- Joins motor, brake and reducer in a hollow robot joint. It turns at up to 750 rpm.
- Datum: the reducer's input face. Distances run away from the reducer.
- Reducer input: 136 mm across, with four M5 threads on a 124 mm circle.
- Motor rotor: a ring with a 168 mm bore, from 8 to 48 mm. The stator's bore is 185 mm.
- Ball bearing 50 x 65 x 7 mm from 56 mm.
- Brake hub, bore 50 mm with two flats 48 mm apart, from 65 to 94 mm; then an encoder ring, bore 50 mm, to 100 mm.
- A fixed 35 mm cable tube passes through. Its bearing, 44 mm outside and 5 wide, ends at 56 mm inside the shaft.
- Torque: 41 N m from the motor at peak, 24 N m from the brake.
- 20 a year.

Everything here sits on one axis, so the shaft is turned in two chuckings, and its bearing and brake seats are finish-turned in the same one; aluminium would clog a grinding wheel. I use 7075-T6: it is light to spin up, and strong enough for the brake's flats.

The rotor's bore lies well outside the reducer's screws, so the shaft starts as a solid plate 28 mm thick. A 3 mm deep recess centres it on the reducer's rim, and four M5 screws pass through the full plate; their length helps them keep their tension. The rotor sits against a 172 mm collar on a seat 20 mm long. Half its length is enough, as 41 N m shear the glue at only 0.05 MPa. A longer solid plate would add 1.1 kg.

Behind the plate a 54 mm tube leads to the 50 mm journal. The bore is 44 mm as far as the cable tube's bearing, then steps down to 41 to stop it.

The model, in FreeCAD:

```python
"""Shoulder rotor shaft; the reducer's input face lies at z = 116, and z runs away from the reducer."""

import FreeCAD as App
import Part
from FreeCAD import Vector

CLEAR = {3: 3.4, 4: 4.5, 5: 5.5, 6: 6.6, 8: 9, 10: 11, 12: 13.5, 16: 17.5, 20: 22}
SLIP = 0.06
TIGHT = 0.015
LEAD = 0.5

FLAT = 1
INPUT_FLANGE = 8
WINDING = 6
BEARING_WIDTH = 7
RING_WIDTH = 6

rear_journal, shaft_bore, tube_bearing, brake_length = 50, 41, (44, 5), 28
reducer_seat, gear_depth = 30, 78
input_d, input_pcd, input_m = 136, 124, 5
stack, rotor_bore, hub, stack_gap, lead_room = 40, 168, 20, 8, 2

input_z = reducer_seat + gear_depth + INPUT_FLANGE
stack_z = input_z + stack_gap
hub_z = stack_z + hub
shaft_grip = hub_z - input_z
wall_z = stack_z + stack + WINDING + lead_room
brake_z = wall_z + BEARING_WIDTH + 2
reader_z = brake_z + brake_length


def circle_of(count, piece):
    return [piece.rotated(Vector(0, 0, 0), Vector(0, 0, 1), 360 * k / count) for k in range(count)]


def half_section(*corners):
    """The section of a round piece from (diameter, z) corners; a third number chamfers that corner."""
    places = [Vector(c[0] / 2, 0, c[1]) for c in corners]
    points = []
    for k, (d, z, *edge) in enumerate(corners):
        here = places[k]
        if edge:
            for other in (places[k - 1], places[(k + 1) % len(places)]):
                points.append(here + (other - here).normalize() * edge[0])
        else:
            points.append(here)
    return Part.Face(Part.makePolygon(points + points[:1]))


end = reader_z + RING_WIDTH + 2
seat, journal, stub, step = rotor_bore - SLIP, rear_journal + TIGHT, rear_journal - SLIP, wall_z + BEARING_WIDTH
bore, collar = tube_bearing[0] + SLIP / 2, rotor_bore + 4

section = half_section((bore, input_z, LEAD), (input_d + SLIP, input_z), (input_d + SLIP, input_z - 3, LEAD), (collar, input_z - 3),
                       (collar, stack_z), (seat, stack_z), (seat, hub_z, LEAD),
                       (rear_journal + 4, hub_z), (rear_journal + 4, wall_z), (journal, wall_z), (journal, step), (stub, step), (stub, end, LEAD),
                       (shaft_bore, end), (shaft_bore, wall_z), (bore, wall_z))
part = section.revolve(Vector(0, 0, 0), Vector(0, 0, 1), 360)

flat = Part.makeBox(2 * FLAT, rear_journal, end - brake_z, Vector(rear_journal / 2 - FLAT, -rear_journal / 2, brake_z))
hole = Part.makeCylinder(CLEAR[input_m] / 2, shaft_grip, Vector(input_pcd / 2, 0, input_z))
part = part.cut(circle_of(2, flat) + circle_of(4, hole))

result = part.removeSplitter()
Part.show(result)
```
